- A wax bath full of hot paraffin must not be pulled right out of its oven by accident. This part catches the bath's rear wall, and a finger can move it aside to take the bath out.
- Needed: 1,200 a year, three per machine.
- Datum: the pivot, a shoulder screw 5.5 mm in diameter with a 2.5 mm long shoulder and an 8.5 mm head. It stands out from an upright deck edge, on a washer 0.8 mm thick.
- The top of the bath's rear wall passes 28 mm below the pivot.
- The bath's front wall has a notch centred under the pivot, 26 mm wide, with its floor 37 mm below the pivot.
- A magnet of 20 mm diameter sits 50 mm to one side of the middle pivot, at the same height.
- The closed oven flap lies 6.5 mm ahead of the deck edge.
- Load: a forward pull of 60 N on the bath. Surroundings: wax at 60 °C.

Gravity can do the work of a spring here. The part is a flat tab that hangs from its pivot with 35 mm below and 10 mm above, so it always swings back into the bath's way.

The 35 mm drop overlaps the rear wall by 7 mm and still clears the floor of the front notch by 2 mm. A width of 20 mm leaves 3 mm on each side in that notch. Turned level, the tab reaches only 10 mm below the pivot, so the bath passes freely, and its end stays 5 mm from the magnet.

It is laser-cut from 1.9 mm stainless sheet and tumbled, because fingers touch it. On the 2.5 mm shoulder that leaves 0.6 mm of play, and the 5.8 mm hole 0.3 mm, so it swings loosely.

A 60 N pull bends it just below the screw head: 60 × (28 - 4.25) / (20 × 1.9² / 6) = 118 MPa. Annealed 316 yields at about 205 MPa. The corners are rounded to 4 mm.

The model, in FreeCAD:

```python
"""Bath stop. Hangs in the way of the bath's back wall; a finger swings it aside to take the bath out."""

import FreeCAD as App
import Part
from FreeCAD import Vector

FRAME_T = 1.9
BATH_STOP = (20, 35)
SHOULDER_SCREW = (5.5, 2.5)
Y = Vector(0, 1, 0)

width, drop = BATH_STOP
tab = Part.makeBox(width, FRAME_T, drop + 10, Vector(-width / 2, -FRAME_T, -drop))
corners = [e for e in tab.Edges if abs(e.Length - FRAME_T) < 1e-6]
tab = tab.makeFillet(4, corners)
tab = tab.cut(Part.makeCylinder((SHOULDER_SCREW[0] + 0.3) / 2, FRAME_T, Vector(0, 0, 0), -Y))

result = tab
Part.show(result)
```
